- Closes the underside of a battery tower's base and keeps its walls square.
- Connections at up to 806 V lie above it. A 12 mm finger from below must not reach them, even with the feet screwed out.
- Inside of the walls: 537.6 × 347.6 mm, corners R4.8. The floor's underside lies 14 mm above the ground at the lowest setting, and nothing but the feet may come closer to the ground than 2 mm.
- Four M10 foot studs pass through it, 205 mm either side of the middle and 140 mm to front and rear.
- Two channels, 40 mm wide, stand on it from front to rear over these studs. They take the tower's weight to the feet, so none of it rests on the floor.
- Load: the 6 kg base carried by its underside, about 60 N.
- Splashed and damp ground, 0 to 40 °C; 10,000 a year.

The tower's weight goes through the channels, so this sheet only has to close the base, hold the walls square and bear a hand. 1 mm DC01 is enough, stamped flat to the full inside plan of 537.6 × 347.6 mm and powder coated after welding.

Between the channels there is a field 370 mm wide with nothing to support it. A plain 1 mm sheet would dish there when the base is picked up from below. Three beads, 3 mm deep and 200 × 20 mm at the top before their edges are rounded, stiffen it. They are pressed downward and still end 11 mm above the ground. Flanks at 45° would thin to 0.7 mm, a stretch of about 40%, where DC01 is only sure to bear 28%; with sharp edges the sheet could tear there in the press. So the flanks slope at 30°, which leaves them 0.87 mm thick at a stretch of 15%, and all bead edges have a radius of 2 mm.

The only openings are four 11 mm holes for the foot studs. An M10 stud leaves 0.5 mm round itself, and with the foot screwed out the hole is still 1 mm too narrow for the 12 mm finger.

The part in CadQuery (millimetres):

```python
"""Base floor. Flat, with three beads pressed downward"""

import cadquery as cq

WIDTH, DEPTH, CORNER = 540, 350, 6
WALL_T = 1.2
PAN_T = 1
CLEAR = {2.5: 2.9, 3: 3.4, 3.5: 4, 4: 4.5, 5: 5.5, 6: 6.6, 8: 9, 10: 11}  # clearance holes
SIDES = (-1, 1)
INSIDE = (WIDTH - 2 * WALL_T, DEPTH - 2 * WALL_T, CORNER - WALL_T)  # the plan within the walls
FEET = [(i * 205, j * 140) for i in SIDES for j in SIDES]
BEAD_L, BEAD_W, BEAD_H, BEAD_Y = 200, 20, 3, (-70, 0, 70)  # length and width at the top
BEAD_SLOPE, BEAD_R = 30, 2  # flanks, in degrees from the sheet; radius of all bead edges

sheet = (
    cq.Workplane("XY")
    .rect(INSIDE[0], INSIDE[1])
    .extrude(PAN_T)
    .edges("|Z")
    .fillet(INSIDE[2])
    .faces(">Z")
    .workplane(origin=(0, 0, 0))
    .pushPoints(FEET)
    .hole(CLEAR[10])
)

# drawn upward, then turned over to narrow downward
beads = (
    cq.Workplane("XY")
    .pushPoints([(0, y) for y in BEAD_Y])
    .slot2D(BEAD_L, BEAD_W)
    .extrude(BEAD_H, taper=90 - BEAD_SLOPE)
    .rotate((0, 0, 0), (1, 0, 0), 180)
)

result = (
    sheet.union(beads)
    .cut(beads.translate((0, 0, PAN_T)))
    .edges("|X exc (<Y or >Y)")  # the beads' straight edges; the fillets run on round their ends
    .fillet(BEAD_R)
)
```
